Rear end shield of a sealed servo motor, holding the floating bearing and the feedback unit. Datum: joint face, z rearward, y up.

- Motor body: bore 91 H6, 7.5 deep; M5 threads on a 105 circle at 45°; 3 mm dowel at (22, −46) standing out 3
- Bearing 35 x 11 at z −11 to 0, free to slide; a 34 mm spring washer behind it works at 2.0 high
- Feedback unit 52.4 across, z 10 to 36; three clamps stand at z 13.5, with M3 screws on a 61.5 circle at 30°, 150°, 270°
- Shaft's tail turns up to z 51.5
- Stator leads pass at y 35.5 in a 26 x 8 grommet
- Terminal box on y 50, earthed through it: M4 screws at x ±24, z 10.5 and 42.5; lead slots 28 x 10 at x 0, z 19.5 and 18 x 10 at x −11, z 33.5
- Cover: M3 screws at (±47, ±23)
- Within 105 square; IP65; 2000 a year

The piece is a deep cup with a web, a hub and a ring inside, which suits die casting in A380. It parts at the open end. With 0.8° of draft the outside grows from 100 to about 101.5 over its 53 mm, enough to cover the shaft's tail.

The web is 4 thick. The bearing's hub stands 13 forward from the joint, 43 across, leaving a 4 mm wall. Its seat is bored slightly loose so that the outer ring can slide, and runs 2 mm past the joint as room for the spring. The feedback unit's seat is turned in a ring behind the web, and bosses beside it take the clamp screws.

The M5 screws sit inside the cup on spot-faced seats, out of the weather. The roof is milled flat at y 50, which bares metal for the box's earth, and keeps at least 6 mm for the M4 threads. An O-ring groove in the spigot seals the joint towards the motor body. The M5 holes lie outside that ring and open into the cup, so water in the joint could creep along the screws: their heads and washers must be bedded in sealant to keep IP65.

The model, in CadQuery:

```python
"""Rear housing."""

import math
import cadquery as cq

PITCH = {3: 0.5, 4: 0.7, 5: 0.8, 6: 1, 10: 1.5, 20: 1.5}
TAP_DRILL = {3: 2.5, 4: 3.3, 5: 4.2, 6: 5, 20: 18.5}
CLEARANCE = {3: 3.4, 4: 4.5, 5: 5.5}
DRILL_POINT = 118
LEAD_IN = 0.5
ROOT_R = 0.4
STOCK = 0.6  # on the castings' machined faces
CAST_R = 1.5
DEEP_DRAFT, DEEP_CORE_DRAFT = 0.8, 1.3
SHALLOW_CORE_DRAFT = 3
CORNER_D = 140
COLLAR_END = 17
FRAME, HOUSING_L = 100, 190
TIE_CIRCLE = 105
REGISTER_D = 91
REGISTER_L = 6.5
REGISTER_ID = 86
ORING_ROOT_D = 88.7
ORING_GROOVE_W = 2.15
ORING_LAND = 2
DOWEL_SOCKET_D = 3.3
DOWEL_SOCKET = 3.5
REAR_DOWEL = (22, -46)
HOUSING_END = COLLAR_END + HOUSING_L
REAR_L, REAR_BEVEL = 53, 11.5
REAR_WALL, REAR_ROOF, REAR_WEB_FRONT, REAR_WEB = 4.5, 6, 1, 5
TIE_SEAT_D = 10.5
TIE_SEAT = REAR_WEB - 0.5
REAR_HUB_D, REAR_HUB_L, REAR_BORE, SPRING_ROOM = 43, 13, 24, 2
RESOLVER_RING_D, RESOLVER_RING_ID, RESOLVER_SEAT_Z, RESOLVER_SEAT_L = 58, 49, 10, 3.5
CLAMP_CIRCLE, CLAMP_ANGLE, CLAMP_BOSS_D, CLAMP_THREAD = 61.5, 30, 7.5, 7.5
WINDOW_W, WINDOW_H, WINDOW_Y = 26, 8, 35.5  # lead window in the web
COVER_SCREW_X = 47
COVER_SCREW_Y = 23
COVER_BOSS_D = 10
COVER_THREAD = 8.5
BOX_Y = 217.5
FOOT_Y = 16
BOX_SCREW_X = 24
BOX_SCREW_PITCH = 32
SLOT_AT, SLOT_L, SLOT_W = (0, 9), 28, 10  # way of the motor's leads
SIGNAL_SLOT_AT, SIGNAL_SLOT_L = (11, 23), 18  # way of the resolver's and the thermal switch's leads, wide enough for their plugs
REAR_BEARING = (15, 35, 11, 21.4)  # 6202
FLOAT_PLAY = 0.02
RESOLVER_D = 52.4


def slope(degrees):
    return math.tan(math.radians(degrees))


def polar(radius, degrees):
    return radius * math.cos(math.radians(degrees)), radius * math.sin(math.radians(degrees))


def ring_of(diameter, count, start=0):
    return [polar(diameter / 2, start + k * 360 / count) for k in range(count)]


def four(x, y, middle_y=0):
    return [(x, middle_y + y), (-x, middle_y + y), (-x, middle_y - y), (x, middle_y - y)]


def all_round(quadrant):
    """A whole outline from its first quadrant."""
    half = quadrant + [(-x, y, *r) for x, y, *r in reversed(quadrant)]
    return half + [(x, -y, *r) for x, y, *r in reversed(half)]


def outline(*corners):
    """A closed sketch. A corner's third number rounds it; a negative one chamfers it."""
    sketch = cq.Sketch().polygon([corner[:2] for corner in (*corners, corners[0])])
    for x, y, size in (corner for corner in corners if len(corner) == 3):
        sketch.reset().vertices(cq.selectors.NearestToPointSelector((x, y, 0)))
        if size > 0:
            sketch.fillet(size)
        else:
            sketch.chamfer(-size)
    return sketch.reset()


def turned(*corners):
    """A round piece from half of its section, in (radius, z)."""
    return cq.Workplane("XZ").placeSketch(outline(*corners)).revolve(360, (0, 0, 0), (0, 1, 0))


def drafted(sketch, top, bottom, draft):
    """A solid that narrows from the sketch at its top down to its bottom."""
    wide = sketch.reset().wires().val()
    narrow = wide.offset2D((bottom - top) * slope(draft), "intersection")[0]
    return cq.Workplane(obj=cq.Solid.makeLoft([wide.moved(cq.Location((0, 0, top))), narrow.moved(cq.Location((0, 0, bottom)))]))


def drill_depth(d, thread_l):
    return thread_l + 3 * PITCH[d]


def blind_hole(d, depth, tip_d=None):
    """A drilled hole down from z = 0; with tip_d, a thread of diameter d over its tap drill."""
    r = (tip_d or d) / 2
    floor = drill_depth(d, depth) if tip_d else depth
    step = [(d / 2, -depth), (r, -depth)] if tip_d else []
    return turned((0, 0), (d / 2, 0), *step, (r, -floor), (0, -floor - r / slope(DRILL_POINT / 2)))


def tapped_hole(d, depth):
    return blind_hole(d, depth, TAP_DRILL[d])


def cast_post(d, height, draft=SHALLOW_CORE_DRAFT):
    """A drafted post on z = 0, with a fillet at its root."""
    root = d / 2 + height * slope(draft)
    return turned((0, -1), (root + 1.2, -1), (root + 1.2, 0), (root, 0, 0.8), (d / 2, height), (0, height))


TIE_SCREWS = ring_of(TIE_CIRCLE, 4, 45)
CLAMP_SCREWS = ring_of(CLAMP_CIRCLE, 3, CLAMP_ANGLE)
COVER_SCREWS = four(COVER_SCREW_X, COVER_SCREW_Y)
BOX_SCREWS = four(BOX_SCREW_X, BOX_SCREW_PITCH / 2, FOOT_Y)


def register_spigot(face, way):
    """The spigot that centres an end shield in the housing, from its root to its tip, with the O-ring's groove."""
    r, root = REGISTER_D / 2, ORING_ROOT_D / 2
    near, far = face + way * ORING_LAND, face + way * (ORING_LAND + ORING_GROOVE_W)
    return [(r, face, ROOT_R), (r, near), (root, near), (root, far), (r, far), (r, face + way * REGISTER_L, -LEAD_IN)]


SWING_R = CORNER_D / 2 + 2
REAR_HALF = FRAME / 2 + REAR_L * slope(DEEP_DRAFT)
REAR_SEAT_D = REAR_BEARING[1] + FLOAT_PLAY
RESOLVER_RING_Z = RESOLVER_SEAT_Z + RESOLVER_SEAT_L
REAR_BEARING_SEAT = [(REAR_SEAT_D / 2, -REAR_HUB_L, -LEAD_IN), (REAR_SEAT_D / 2, SPRING_ROOM, ROOT_R), (REAR_BORE / 2, SPRING_ROOM)]
RESOLVER_SEAT = [((CLAMP_CIRCLE + CLAMP_BOSS_D) / 2 + 1.5, RESOLVER_RING_Z), (RESOLVER_D / 2 + 0.01, RESOLVER_RING_Z, -0.3), (RESOLVER_D / 2 + 0.01, RESOLVER_SEAT_Z, ROOT_R),
                 (RESOLVER_RING_ID / 2 - 1, RESOLVER_SEAT_Z)]


def octagon(half, bevel, radius, roof=0):
    corners = all_round([(half, half - bevel, radius), (half - bevel, half, radius)])
    return [(x - math.copysign(roof, x), y + roof, r) if y == half else (x, y, r) for x, y, r in corners]


def rear_room():
    """The mouth of the resolver's room, between the bosses of the cover's screws."""
    side, crest, boss = REAR_HALF - REAR_WALL, COVER_SCREW_X - COVER_BOSS_D / 2, COVER_BOSS_D / 2
    bevel = REAR_HALF - REAR_BEVEL - 1.5
    corners = all_round([(side, COVER_SCREW_Y - boss - 2, 2.4), (crest, COVER_SCREW_Y - 2, 2.5), (crest, COVER_SCREW_Y + 2, 2.5), (side, COVER_SCREW_Y + boss + 2, 2.4),
                         (side, bevel, 3), (bevel, side, 3)])
    roof = FRAME / 2 - REAR_ROOF
    return outline(*[(x + math.copysign(side - roof, x), roof, r) if y == side else (x, y, r) for x, y, r in corners])


def rear_casting():
    """The die casting, parted at its open end; z = 0 meets the housing."""
    face, tip, hub, ring = -STOCK, -REGISTER_L - STOCK, -REAR_HUB_L - STOCK, RESOLVER_RING_Z + STOCK
    lean = slope(SHALLOW_CORE_DRAFT)
    ring_lean = lean * (ring - REAR_WEB)
    casting = drafted(outline(*octagon(REAR_HALF, REAR_BEVEL + 0.4, CAST_R, STOCK / 2)), REAR_L, face, DEEP_DRAFT)
    # all that follows is inside
    casting = casting.cut(drafted(rear_room(), REAR_L, REAR_WEB, DEEP_CORE_DRAFT).faces("<Z").edges().fillet(1))
    spigot = REGISTER_D / 2 + STOCK
    casting = casting.union(turned((0, 0), (0, hub), (spigot, hub), (spigot, tip), (spigot + 0.2, face, 0.5), (spigot + 1.5, face), (spigot + 1.5, 0)))
    casting = casting.cut(turned((REAR_HUB_D / 2, hub), (REAR_HUB_D / 2 + lean * REAR_HUB_L, REAR_WEB_FRONT, CAST_R),
                                 (REGISTER_ID / 2 - lean * REGISTER_L, REAR_WEB_FRONT, CAST_R), (REGISTER_ID / 2, tip), (spigot + 1, tip), (spigot + 1, hub)))
    inner, outer = RESOLVER_RING_ID / 2, RESOLVER_RING_D / 2
    casting = casting.union(turned((inner - 2, REAR_WEB - 1), (inner - 2, REAR_WEB), (inner - ring_lean, REAR_WEB, 1), (inner, RESOLVER_SEAT_Z + STOCK),
                                   (RESOLVER_D / 2 - STOCK - 0.2, RESOLVER_SEAT_Z + STOCK, 0.5), (RESOLVER_D / 2 - STOCK, ring), (outer, ring),
                                   (outer + ring_lean, REAR_WEB, 1), (outer + 2, REAR_WEB), (outer + 2, REAR_WEB - 1)))
    for x, y in CLAMP_SCREWS:
        casting = casting.union(cast_post(CLAMP_BOSS_D, ring - REAR_WEB).translate((x, y, REAR_WEB)))
    bearing, waist = REAR_BEARING[1] / 2 - STOCK, REAR_BORE / 2 - STOCK
    casting = casting.cut(turned((0, hub), (bearing, hub), (bearing - 0.7, SPRING_ROOM - STOCK, 1), (waist, SPRING_ROOM - STOCK), (waist - 0.2, REAR_WEB), (0, REAR_WEB)))
    window = cq.Sketch().push([(0, WINDOW_Y)]).slot(WINDOW_W - WINDOW_H, WINDOW_H)
    return casting.cut(drafted(window, REAR_WEB + 1, REAR_WEB_FRONT, SHALLOW_CORE_DRAFT))


roof = cq.Plane(origin=(0, FRAME / 2, 0), xDir=(-1, 0, 0), normal=(0, 1, 0))
# turned: joint face, spigot, bearing seat and resolver seat
spigot_back = (REGISTER_ID / 2 - 2, -REGISTER_L)
rear = rear_casting().intersect(
    turned((SWING_R, 0), *register_spigot(0, -1), spigot_back, (spigot_back[0], -REAR_HUB_L), *REAR_BEARING_SEAT, (REAR_BORE / 2, REAR_WEB + 1),
           (RESOLVER_SEAT[-1][0], REAR_WEB + 1), *reversed(RESOLVER_SEAT), (RESOLVER_SEAT[0][0], REAR_L + 1), (SWING_R, REAR_L + 1)))
rear = rear.cut(cq.Workplane(roof).rect(2 * FRAME, 2 * FRAME).extrude(10))
# holes
tie_seats = cq.Workplane("XY", origin=(0, 0, TIE_SEAT)).pushPoints(TIE_SCREWS)
rear = rear.cut(tie_seats.circle(CLEARANCE[5] / 2).extrude(-REAR_WEB - 1))
rear = rear.cut(tie_seats.circle(TIE_SEAT_D / 2).extrude(REAR_L))
rear = rear.cut(blind_hole(DOWEL_SOCKET_D, DOWEL_SOCKET).mirror("XY").translate((*REAR_DOWEL, 0)))
for x, y in CLAMP_SCREWS:
    rear = rear.cut(tapped_hole(3, CLAMP_THREAD).translate((x, y, RESOLVER_RING_Z)))
for x, y in COVER_SCREWS:
    rear = rear.cut(tapped_hole(3, COVER_THREAD).translate((x, y, REAR_L)))
# the two slots that lead from the rear housing into the terminal box, and the box's screws
rear = rear.cut(
    cq.Workplane(roof)
    .center(0, BOX_Y - HOUSING_END)
    .pushPoints([SLOT_AT])
    .slot2D(SLOT_L, SLOT_W)
    .pushPoints([SIGNAL_SLOT_AT])
    .slot2D(SIGNAL_SLOT_L, SLOT_W)
    .pushPoints(BOX_SCREWS)
    .circle(4 / 2)
    .extrude(-REAR_ROOF - 3)
)

result = rear
```
